The outlet of a hand-cranked meat grinder is closed by a perforated plate, against which a four-armed knife cuts. Radii are from the barrel's axis.

- Size 5 spares must interchange: 53.5 mm across, 5 mm thick, 8 mm centre hole, notch 5 mm wide with its floor at radius 24.
- It sits loosely in a 54 mm recess. A key 4.7 mm wide, starting at radius 24.4, stops it turning.
- A ring nut's lip, 47 mm inside, presses on the outer face.
- The knife, 46 mm across and 54 HRC, rubs on the inner face.
- A 7.75 mm stud runs in the centre hole, with about 60 N of side load.
- Mince 5 mm thick, with as much open area as strength allows. Either face should cut.
- Meat juice and washing water; no pores that hold dirt.
- Make 100,000 a year.

Solid stainless 420 is investment cast with its holes, since drilling them would mean three million a year. The centre hole is reamed. After hardening to 52 HRC both faces are ground, so either can meet the knife, and the plate is passivated.

Thirty 5 mm holes stand in two rings: 12 at a radius of 13 mm and 18 at 20.4 mm. They open 589 mm², or 34% of the outlet inside the ring nut. The outer holes end at 22.9 mm, just inside both the knife's sweep and the lip.

The thinnest webs, between the inner holes, are 1.7 mm. Both rings straddle the notch, so no hole is centred behind it. The notch leaves 0.3 mm across the key, which lets the plate slide up to the knife and lie flat on it. The stud has 0.25 mm of play in its bearing.

The part in FreeCAD (millimetres):

```python
"""Plate."""

import math

import FreeCAD as App
import Part
from FreeCAD import Vector

PLATE_D, PLATE_T, PLATE_BORE, NOTCH_W, NOTCH_R = 53.5, 5, 8, 5, 24
HOLE_D, HOLE_RINGS = 5, [(13, 12), (20.4, 18)]  # radius and count


def plate_holes():
    """Places of the cutting holes, in rings that straddle the notch."""
    return [
        Vector(radius * math.cos(angle), radius * math.sin(angle), 0)
        for radius, count in HOLE_RINGS
        for angle in [math.pi * (2 * i + 1) / count for i in range(count)]
    ]


notch = Part.makeBox(NOTCH_W, NOTCH_W, PLATE_T, Vector(NOTCH_R, -NOTCH_W / 2, 0))
notch = notch.makeFillet(
    0.8, [e for e in notch.Edges if e.BoundBox.ZLength > PLATE_T / 2]
)

bore = Part.makeCylinder(PLATE_BORE / 2, PLATE_T)
holes = [Part.makeCylinder(HOLE_D / 2, PLATE_T, place) for place in plate_holes()]

plate = Part.makeCylinder(PLATE_D / 2, PLATE_T).cut([notch, bore] + holes)

result = plate
Part.show(result)
```
